In a robot's wrist, a belt pulley drives a reducer through a short shaft. This part holds the shaft's two bearings and centres the reducer on the forearm's cheek.

Distances from the cheek's outer seat, outward positive:
- Cheek: 10 mm thick, bored Ø68, in a recess of Ø114.
- Reducer output: face at -10, bore Ø68 and 18 deep, twelve M5 threads on Ø100; the cheek has holes to match.
- Outer bearing 30 × 47 × 9, from -3 to 6: held endways both ways.
- Inner bearing 25 × 42 × 9, from -23 to -14: free to float.
- A steel retainer, 1.9 thick and 71 mm long, presses on the outer bearing; two M4 screws on Ø59.
- The belt passes at 12 and beyond, across the screws.
- Belt force up to 350 N; joint torque 395 N m at peak.

Closed and dry, -20 to 80 °C. 200 a year.

Both bearing seats and the spigot must share one axis, and turning cuts them together. 6061-T6 is strong enough for 350 N and light at the wrist.

The spigot, Ø67.96 and 25 long, passes through the cheek and 15 mm into the reducer, so one surface lines up all three. One ring of twelve M5 screws clamps carrier, cheek and reducer. The cheek takes the joint's torque straight from the reducer's face.

The flange is Ø112 and 9 thick. Its screw heads are sunk 5 mm, flush, because the belt runs 3 mm above.

The outer bearing's seat is 8.85 deep for a 9 mm ring, so the retainer nips it by 0.15 mm. The Ø42 bore runs on plain past the inner bearing, which can shift as the shaft warms. A Ø74 recess takes the retainer.

CAD program (FreeCAD, mm):

```python
"""J5 carrier. It is turned about Y: the cheek's outer seat lies at y = -86, and outward is -Y."""

import math
import FreeCAD as App
import Part
from FreeCAD import Vector

PLAY = 0.04  # off a spigot's diameter
LEAD = 0.5  # lead-in chamfer
THIN_SHEET = 1.9
PITCH = {3: 0.5, 4: 0.7, 5: 0.8, 6: 1, 8: 1.25, 10: 1.5, 12: 1.75}
TAP_DRILL = {3: 2.5, 4: 3.3, 5: 4.2, 6: 5, 8: 6.8, 10: 8.5, 12: 10.2}
CLEARANCE = {3: 3.4, 4: 4.5, 5: 5.5, 6: 6.6, 8: 9, 10: 11, 12: 13.5}
COUNTERBORE = {3: 6.5, 4: 8, 5: 9.5, 6: 11, 8: 15, 10: 18, 12: 20}
DRILL_POINT = 140
Y = Vector(0, 1, 0)


def spot(level, at=(0, 0)):
    return Vector(at[0], level, at[1])


def polar(radius, angle):
    return radius * math.cos(math.radians(angle)), radius * math.sin(math.radians(angle))


def ring(circle, count, start=0):
    return [polar(circle / 2, start + 360 * k / count) for k in range(count)]


def broken(section):
    """The corners (diameter, level) of a turned section, with the chamfer that a third number asks for."""
    points = []
    for before, here, after in zip(section[-1:] + section, section, section[1:] + section[:1]):
        at = Vector(here[0] / 2, here[1], 0)
        if len(here) > 2:
            ends = [at + (Vector(p[0] / 2, p[1], 0) - at).normalize() * here[2] for p in (before, after)]
        else:
            ends = [at]
        points += [(2 * p.x, p.y) for p in ends]
    return points


def revolved(section, at=(0, 0)):
    outline = [spot(level, (at[0] + d / 2, at[1])) for d, level in broken(section)]
    return Part.Face(Part.makePolygon(outline + outline[:1])).revolve(spot(0, at), Y, 360)


def tapped(m, level, depth, at):
    """A tapped hole that goes in along +Y, with its drilled pilot."""
    d, deep = TAP_DRILL[m], depth + 2 * PITCH[m]
    point = d / 2 / math.tan(math.radians(DRILL_POINT / 2))
    return revolved([(0, level), (m, level), (m, level + depth), (d, level + depth),
                     (d, level + deep), (0, level + deep + point)], at)


J5_REDUCER_BORE = 68  # through the output face
SHAFT_BEARING = (30, 47, 9)
INPUT_BEARING = (25, 42, 9)
CHEEK_FLOOR = 86
SHAFT_BEARING_FACE = -92
INPUT_BEARING_END = -63
RETAINER_NIP = 0.15
INPUT_SEAT_FLOOR = SHAFT_BEARING_FACE + SHAFT_BEARING[2]
CARRIER_D = 112
CARRIER_FACE = -95
J5_FIXED_SCREWS = ring(100, 12, 15)  # M5
RETAINER_SCREWS = ring(59, 2, 90)  # M4 x 10

CARRIER_END, RETAINER_RECESS = INPUT_BEARING_END + 2, 74
J5_CARRIER = [(RETAINER_RECESS, CARRIER_FACE, LEAD), (CARRIER_D, CARRIER_FACE, LEAD), (CARRIER_D, -CHEEK_FLOOR, LEAD),
              (J5_REDUCER_BORE - PLAY, -CHEEK_FLOOR), (J5_REDUCER_BORE - PLAY, CARRIER_END, 1),
              (INPUT_BEARING[1], CARRIER_END, 0.3), (INPUT_BEARING[1], INPUT_SEAT_FLOOR, LEAD), (SHAFT_BEARING[1], INPUT_SEAT_FLOOR),
              (SHAFT_BEARING[1], SHAFT_BEARING_FACE + RETAINER_NIP, LEAD), (RETAINER_RECESS, SHAFT_BEARING_FACE + RETAINER_NIP)]

# Screw heads sunk 5 deep, and clearance holes through the flange
heads = [Part.makeCylinder(COUNTERBORE[5] / 2, 5 + 0.5, spot(CARRIER_FACE - 0.5, p), Y) for p in J5_FIXED_SCREWS]
clear = [Part.makeCylinder(CLEARANCE[5] / 2, 10, spot(CARRIER_FACE - 0.5, p), Y) for p in J5_FIXED_SCREWS]

# Blind threads for the retainer
thread = math.ceil(10 - THIN_SHEET + 1.5 * PITCH[4])
retainer = [tapped(4, SHAFT_BEARING_FACE, thread, p) for p in RETAINER_SCREWS]

result = revolved(J5_CARRIER).cut(heads).cut(clear).cut(retainer)
Part.show(result)
```
